This part joins a plastic beaker to the probe head above it. Take z = 0 at the head's underside, where the beaker's rim has to stop.

The PBT-GF30 head has a 3 mm floor with a 70.3 hole, and a chamber above that narrows from 74 mm at its top to 73.2 at the floor; our part hangs in there for good, welded to the floor by ultrasound. A probe plate rests on it at z 10. The probes pass down inside a 45 mm circle.

From below, a hand-turned ring with M70 × 2 thread engages from z −1 to −11. Inside it a slit clamping ring closes on the beaker's 56.5 rim. That ring has a 63.2 flange between z −0.3 and −1.5 and a 60.4 body below. It must stay on the head when the beaker is off, and be free to open by 0.6 a side.

Load 5 N, plus the hand-tight ring. Dilute acid and alkali. 2,500 a year.

The clamping ring has to hang by its flange, so this part needs an undercut inside and a thread outside. I mould it in PBT-GF30 and cut both on the lathe; at this volume that is simpler than a mould with unscrewing and collapsing cores.

A 73 mm flange, 7 thick, lies on the head's floor and carries the probe plate at z 10. The threaded spigot reaches down to z −11. Its bore is 64.6, which leaves about 1.5 mm under the thread.

The weld has to keep the flange from turning with the hand-tight ring, and a flat underside would give it nothing to melt. So a pointed ridge runs all round under the flange, 0.5 high and 0.6 wide, on a 71.5 circle. That is midway across the 1.2 mm by which the flange overlaps the floor. The ridge is drawn as moulded, and melts down in the weld.

A lip of 61.6 holds the clamping ring's flange by 0.8 a side. The groove above it is 1.5 wide and 64.4 across, so the flange can move out by 0.6. A slope below the lip squeezes the slit ring as it is pushed in.

The beaker stops on a 2.5 mm web. Its 54 mm mouth leaves about 1.3 a side over the rim's edge and lets the probes through.

CAD program (CadQuery, mm):

```python
"""Beaker seat. Hangs in the head by its flange; the beaker's rim stops on its web, and the clamping ring's flange lies between the web and a lip."""

import math
import cadquery as cq

DRAFT = 1
WALL = 3
THIN_WALL = 2.5
RING_THREAD = 70
RING_THREAD_L = 11
MOUTH_D = 54
SEAT_FLANGE = (73, 7)
WELD_RIDGE = (71.5, 0.6, 0.5)  # circle, width and height of the ridge that melts on the head's floor
COLLET_Z = -1.5
SEAT_BORE, SEAT_LIP_D, SEAT_LIP_Z = 64.6, 61.6, (-2.4, -4.2)  # land and end of the lead-in of the lip that the collet hangs on
SEAT_GROOVE_Z = (COLLET_Z - 0.2, -0.2)  # for the collet's flange


def lean(height, angle=DRAFT):
    """How far a drafted wall moves in over its height."""
    return abs(height) * math.tan(math.radians(angle))


def turned(profile):
    """Feature: a profile of (radius, z) revolved about z."""
    return cq.Workplane("XZ").polyline(profile).close().revolve(360, (0, 0, 0), (0, 1, 0))


def boss(d, z0, z1, draft=0):
    """Feature: a round boss, d across at z0, that narrows toward z1 by its draft."""
    return turned([(0, z0), (d / 2, z0), (d / 2 - lean(z1 - z0, draft), z1), (0, z1)])


flange, top, r, lip, (land, ramp), (ledge, roof) = SEAT_FLANGE[0], WALL + SEAT_FLANGE[1], SEAT_BORE / 2, SEAT_LIP_D / 2, SEAT_LIP_Z, SEAT_GROOVE_Z
middle, (wide, high) = WELD_RIDGE[0] / 2, WELD_RIDGE[1:]
seat = (
    boss(flange, top, WALL, DRAFT)
    .union(turned([(middle - wide / 2, WALL), (middle, WALL - high), (middle + wide / 2, WALL)]))
    .union(boss(RING_THREAD, WALL, -RING_THREAD_L))
    .cut(turned([(0, -RING_THREAD_L), (r, -RING_THREAD_L), (r - 0.1, ramp), (lip, land), (lip - 0.02, ledge), (r - 0.1, ledge), (r - 0.1, roof), (lip - 0.02, roof), (lip - 0.02, 0), (0, 0)]))
    .cut(boss(RING_THREAD - 3, top, THIN_WALL, 2 * DRAFT))
    .cut(boss(MOUTH_D, THIN_WALL, 0, DRAFT))
)

result = seat
```
